- Hinged lid over a cleaning robot's dirty-water tank.
- Datum: the centre of the tank's round tail, at its roof. Heights go up from there, y forward.
- Tank outline: radius 425 mm, flat sides at ±383, front at y −51.
- Foam gasket round the tank's mouth: an oval ring 274 x 154 mm, 16 mm wide, centred on y −309. Its top is at 13 mm when free, and it wants 7 mm of squeeze.
- Hinge axis: y −72, height 162. Knuckles and pins 66 mm wide at x ±163. Straps screw on from below at height 132, M5, at x ±163 ±18, y −122. Opens 110°.
- Filler neck and canister under the front: x ±168, back to y −214, up to 110 mm.
- Handle: a 35 mm tube on an arc of 372 mm radius about y −30. Three 16 mm posts at 0° and ±15° from the tail, from height 6 to 62. An M6 screw with a 22 x 2 mm washer holds each from below; the screws' heads, 4 mm high, stand on the tank's roof and carry the shut lid. It ends at ±61.5° and takes 250 N down anywhere.
- Nothing above 183 mm. 150 a year.

The lid is large, hollow and made 150 times a year, which suits rotational moulding in polyethylene. That gives a closed double wall, 4 mm thick, stiff enough to press evenly on a long gasket. The underside lies at 6 mm and squeezes the foam by the 7 mm it needs.

At the handle's end the load is 294 mm from the nearest post, so 73 Nm. A single thin skin would give the posts hardly any grip against tilting. I pass the posts through both skins, whose middles are 52 mm apart; shared by three posts, the bearing pressure is about 7 MPa. The holes are 16.5 mm. A scoop at each side makes room for the hand under the tube.

A pocket in the front clears the neck by 11 mm behind, and its ceiling at 132 mm is also the hinge straps' seat. Blind bosses there take closed M5 inserts, so no water gets between the walls at the screws. It would get in round the posts, whose holes leave 0.25 mm all round, so each post gets a ring of butyl sealant under the tube. The hollow must still breathe and drain: sealed tight, it would gain about 7 kPa from 20 °C of warming, and its underside would bulge and upset the gasket's squeeze. The washers, drawn up against the skin, are no sure way out, so two 8 mm holes pass the underside between the posts, behind the gasket. The hinge notches are 74 mm wide, 4 mm free on each side. The crown rises to 174 mm. Corners are rounded, as the powder needs.

The model, in FreeCAD:

```python
"""Lid. Heights count from the floor here; the tank's roof, the brief's datum, is at 628."""

import FreeCAD as App
import Part
from FreeCAD import Vector
from math import asin, cos, degrees, pi, radians, sin, tan

UP, RIGHT = Vector(0, 0, 1), Vector(1, 0, 0)
SIDES = (-1, 1)
PRESS = 0.07  # the inserts are this much larger than their seats
INSERT_D, INSERT_L = {5: 9, 6: 10, 8: 12}, 13  # heat-set inserts in blind bosses of the tanks and lid
TANK_R = 425
TANK_HALF = 383
TANK_FRONT = -51
TANK_DRAFT = 0.6
LID_FOOT, LID_TOP, LID_WALL, LID_CY, LID_CROWN, LID_BEND, LID_REACH, LID_POCKET = 634, 802, 4, -30, 6000, 272, 442, 760
LID_POCKET_PLAN = [(226, 0), (226, -150), (180, -226)]
SCOOP_R, SCOOP_FLOOR, SCOOP_ANGLES, SEAT_R, SEAT_Z = 378, 656, (25, 67), 346, 690
HANDLE_R = 372
HANDLE_POSTS = (-15, 0, 15)
HANDLE_POST_D = 16
HINGE_X = 163
NOTCH_W = 74
NOTCH_Y = -84
LEAF_SCREWS = [(s * HINGE_X + k * 18, -122) for s in SIDES for k in SIDES]


def round_tail(angle, r, z=0, cy=0):
    """A point on a circle, at an angle from the tail."""
    return Vector(r * sin(radians(angle)), cy - r * cos(radians(angle)), z)


def bore(d, places, depth=12):
    """Cylinders along z for holes at each place, depth to either side of it."""
    return [Part.makeCylinder(d / 2, 2 * depth, p - UP * depth) for p in places]


def outline(points):
    """A closed upright figure through (x, z) points, its corners rounded by a point's third number."""
    corners = [Vector(p[0], 0, p[1]) for p in points]
    bends = []
    for i, p in enumerate(points):
        corner = corners[i]
        if len(p) > 2 and p[2]:
            back = (corners[i - 1] - corner).normalize()
            ahead = (corners[(i + 1) % len(corners)] - corner).normalize()
            half = back.getAngle(ahead) / 2
            start = corner + back * (p[2] / tan(half))
            end = corner + ahead * (p[2] / tan(half))
            middle = corner + (back + ahead).normalize() * (p[2] / sin(half) - p[2])
            bends.append((start, middle, end))
        else:
            bends.append((corner,))
    edges = []
    for i, bend in enumerate(bends):
        edges.append(Part.LineSegment(bends[i - 1][-1], bend[0]).toShape())
        if len(bend) == 3:
            edges.append(Part.Arc(*bend).toShape())
    return Part.Face(Part.Wire(edges))


def across(face, x0, x1):
    """Extrudes a figure of (y, z) points from one side to the other."""
    return face.rotated(Vector(), UP, 90).translated(Vector(x0, 0, 0)).extrude(Vector(x1 - x0, 0, 0))


def lengthwise(face, y0, y1):
    """Extrudes a figure of (x, z) points from the back to the front."""
    return face.translated(Vector(0, y0, 0)).extrude(Vector(0, y1 - y0, 0))


def creases(shape):
    """The edges at which two faces meet at an angle, each with its middle."""
    found = []
    for edge in shape.Edges:
        faces = shape.ancestorsOfType(edge, Part.Face)
        if len(faces) == 2:
            middle = edge.discretize(3)[1]
            a, b = [f.normalAt(*f.Surface.parameter(middle)) for f in faces]
            if degrees(a.getAngle(b)) > 3:
                found.append((edge, middle))
    return found


def mirrored(points):
    """A figure's right half, and its left half after it."""
    return points + [(-p[0], *p[1:]) for p in points[::-1]]


def slope(angle):
    return tan(radians(angle))


def dome(reach, top, crown, bend, foot, cy, inset):
    """A drum of radius reach whose shoulder rolls over into a shallow crown."""
    lean = asin((reach - bend) / (crown - bend))
    waist = top - crown + (crown - bend) * cos(lean)

    def on_crown(angle):
        return Vector((crown - inset) * sin(angle), cy, top - crown + (crown - inset) * cos(angle))

    turn = (pi / 2 - lean) / 2
    shoulder = Vector(reach - bend + (bend - inset) * cos(turn), cy, waist + (bend - inset) * sin(turn))
    peak, side, blend = Vector(0, cy, top - inset), Vector(reach - inset, cy, waist), on_crown(lean)
    base, rim = Vector(0, cy, foot), Vector(reach - inset, cy, foot)
    profile = Part.Wire([
        Part.LineSegment(peak, base).toShape(),
        Part.LineSegment(base, rim).toShape(),
        Part.LineSegment(rim, side).toShape(),
        Part.Arc(side, shoulder, blend).toShape(),
        Part.Arc(blend, on_crown(lean / 2), peak).toShape(),
    ])
    return Part.Face(profile).revolve(Vector(0, cy, 0), UP, 360)


def grown(points, amount, z):
    """A closed wire at height z, round a counterclockwise figure whose sides are moved outward."""
    corners = []
    for i, p in enumerate(points):
        q, n = points[i - 1], points[(i + 1) % len(points)]
        a = Vector(p[1] - q[1], q[0] - p[0], 0).normalize()
        b = Vector(n[1] - p[1], p[0] - n[0], 0).normalize()
        corners.append(Vector(p[0], p[1], z) + (a + b) * (amount / (1 + a.dot(b))))
    return Part.makePolygon(corners + corners[:1])


def hollow(figure, top, inset, foot, r=14):
    """A drafted pocket with round corners that is open below."""
    draft = (top + inset - foot) * slope(TANK_DRAFT)
    pocket = Part.makeLoft([grown(figure, inset, foot), grown(figure, inset - draft, top + inset)], True, True)
    return pocket.makeFillet(r + inset, [e for e in pocket.Edges if e.CenterOfMass.z > foot + 1])


def insert_seats(d, places, inset):
    """A pin screwed through the mould's wall forms a closed boss, which grips the whole insert and keeps it dry."""
    r, deep = (INSERT_D[d] - PRESS) / 2 + inset, INSERT_L + inset
    seats = []
    for place in places:
        seat = Part.makeCylinder(r, deep + 1, place - UP)
        if inset:
            end = place.z + deep
            seat = seat.makeFillet(2 + inset / 2, [e for e in seat.Edges if abs(e.CenterOfMass.z - end) < 0.01])
        seats.append(seat)
    return seats


def scoop(inset):
    """The hand's room round one end of the handle: a bowl led along an arc."""
    floor = SCOOP_FLOOR - inset
    flank = [(38 + inset * 0.83, floor, 30 + inset), (38 + inset * 0.83 + 170 * slope(11), floor + 170, 0)]
    bowl, trough = outline([(0, floor), *flank, (0, floor + 170)]), outline(mirrored(flank))
    hub, (start, end) = Vector(0, LID_CY, 0), SCOOP_ANGLES
    section = trough.translated(hub + RIGHT * SCOOP_R).rotated(hub, UP, start - 90)
    room = section.revolve(hub, UP, end - start)
    ends = []
    for angle, turn in ((start, start + 90), (end, end - 90)):
        centre = round_tail(angle, SCOOP_R, 0, LID_CY)
        half = bowl.rotated(Vector(), UP, turn).translated(centre)
        ends.append(half.revolve(centre, UP, 180))
    return room.fuse(ends).removeSplitter()


def lid_pocket(inset=0):
    """Room for the clean tank's filler neck, the canister and the hinges."""
    return hollow(mirrored(LID_POCKET_PLAN[::-1]), LID_POCKET, inset, 620)


def lid_form(inset=0):
    foot, hub, half, rear = LID_FOOT + inset, Vector(0, LID_CY, 0), LID_POCKET_PLAN[0][0], LID_POCKET_PLAN[-1][1]

    def lean(w):
        return [(w - inset, foot), (w - inset - 200 * slope(1), foot + 200)]

    form = dome(LID_REACH, LID_TOP, LID_CROWN, LID_BEND, 400, LID_CY, inset)
    form = form.common(Part.makeCone(TANK_R - inset, TANK_R - inset - 200 * slope(1), 200, Vector(0, 0, foot)))
    form = form.common(lengthwise(outline(mirrored(lean(TANK_HALF))), -500, 0))
    form = form.common(across(outline([(-500, foot), *lean(TANK_FRONT), (-500, foot + 200)]), -400, 400))
    form = form.makeFillet(6 - inset, form.Edges)

    seat = outline([(SEAT_R - inset, SEAT_Z - inset, 12 + inset), (450, SEAT_Z - inset), (450, 800), (SEAT_R - inset - 5, 800)])
    form = form.cut(seat.translated(hub).rotated(hub, UP, -30 - 90).revolve(hub, UP, 60))
    room = scoop(inset)
    form = form.cut([room, room.mirror(Vector(), RIGHT)])
    form = form.makeFillet(1.5 if inset else LID_WALL, [e for e, m in creases(form) if m.z > LID_FOOT + 16])

    form = form.cut(lid_pocket(inset))
    form = form.makeFillet(5.5 - inset, [e for e, m in creases(form) if abs(m.x) < half + 10 and m.y > rear - 10])

    for s in SIDES:
        width = NOTCH_W + 2 * inset
        notch = Part.makeBox(width, 60 + 2 * inset, 80, Vector(s * HINGE_X - width / 2, NOTCH_Y - inset, 740))
        notch = notch.makeFillet(4 + inset, [e for e in notch.Edges if e.BoundBox.ZLength > 1])
        form = form.cut(notch)
    form = form.makeFillet(5 - inset, [e for e, m in creases(form) if abs(m.x) < half and m.y > rear])
    return form.cut(insert_seats(5, [Vector(x, y, LID_POCKET) for x, y in LEAF_SCREWS], inset))


HANDLE_POST_HOLE = HANDLE_POST_D + 0.5  # a ring of butyl under the tube seals each post
VENT_D, VENT_ANGLES = 8, (-7.5, 7.5)  # the hollow breathes and drains between the posts, behind the gasket

lid = lid_form().cut(lid_form(LID_WALL))
lid = lid.cut(bore(HANDLE_POST_HOLE, [round_tail(a, HANDLE_R, z, LID_CY) for a in HANDLE_POSTS for z in (SEAT_Z, LID_FOOT)], 8))
lid = lid.cut(bore(VENT_D, [round_tail(a, HANDLE_R, LID_FOOT, LID_CY) for a in VENT_ANGLES], 8))

result = lid
Part.show(result)
```
